- Carries the heating wire of one zone in a stack of 24 zones; each zone is 25.4 mm high.
- Wire: 1.1 mm FeCrAl, nine turns at 2.2 mm pitch and 53 mm mean radius, 225 W. It reaches 1,220 °C, and its coil then grows by almost 1 mm in radius. Neighbouring turns must never touch.
- Outside: a fibre ring with a seat of 111 mm diameter. The former stands on the ring's lip, which has a 100 mm opening.
- Above: the next ring's lip, 23.4 mm over the first.
- Inside: a process tube of 80 mm outside diameter, heated by radiation, which must not be touched.
- Load: its own weight and the wire's.
- Air, heated and cooled slowly, for years.
- 288 a year.

At 1,220 °C the former must insulate, keep its shape and not react with the wire, so it is alumina. A blank is pressed isostatically, turned and grooved while still soft, then fired and used as it comes. Grinding 288 fired rings a year would cost far more.

The groove follows the wire's 2.2 mm pitch and is 1.3 mm wide, which leaves 0.9 mm ribs between turns. Its floor is 104.8 mm across and the ribs reach 109 mm. Hot, the wire grows about half a millimetre more in radius than alumina, and still lies between the ribs.

In the 111 mm seat there are 2 mm of play. Growth takes about 1 mm; the rest is for firing scatter. The height of 22.5 mm leaves 0.9 mm under the next lip.

The 98 mm bore stands 9 mm off the process tube and leaves 3.4 mm of wall under the groove. Where the groove runs out at each end face, the thin feather of rib is cut away before firing, since it would chip.

The model, in CadQuery:

```python
"""Coil former, upright on the z axis. z = 0 is half the zone's height; the lip on which the former stands is at z = -10.7."""

import cadquery as cq

ZONE = 25.4
RING_LIP = 2
FORMER_D, FORMER_BORE, FORMER_H, GROOVE_D, GROOVE_W = 109, 98, 22.5, 104.8, 1.3  # hot, the wire lifts 0.5 off the floor of its groove and stays between the ribs
RUN_OUT_T, RUN_OUT_ANGLES = 0.6, ((-30, 60), (120, 210))  # where the rib runs out in the former's two ends, its feather edge is cut away
COIL_TURNS = 9
COIL_PITCH = 2.2
LEAD_Z = COIL_TURNS * COIL_PITCH / 2


def sector(r0, r1, a0, a1, z, t):
    return (
        cq.Workplane("XZ")
        .moveTo((r0 + r1) / 2, z)
        .rect(r1 - r0, 2 * t)
        .revolve(a1 - a0, (0, 0), (0, 1))
        .rotate((0, 0, 0), (0, 0, 1), a0)
    )


foot = RING_LIP - ZONE / 2
groove = (  # one turn
    cq.Workplane("XZ")
    .moveTo(FORMER_D / 2, 0)
    .rect(FORMER_D - GROOVE_D, GROOVE_W)
    .sweep(cq.Wire.makeHelix(COIL_PITCH, COIL_PITCH, FORMER_D / 2), isFrenet=True)
)
grooves = cq.Workplane().newObject(
    [groove.val().moved(cq.Location((0, 0, k * COIL_PITCH - LEAD_Z))) for k in range(-1, COIL_TURNS + 2)]
)

former = (
    cq.Workplane(origin=(0, 0, foot))
    .circle(FORMER_D / 2)
    .circle(FORMER_BORE / 2)
    .extrude(FORMER_H)
    .cut(grooves)
)
for z, angles in zip((foot, foot + FORMER_H), RUN_OUT_ANGLES):
    former = former.cut(sector((GROOVE_D - RUN_OUT_T) / 2, FORMER_D, *angles, z, RUN_OUT_T))

result = former
```
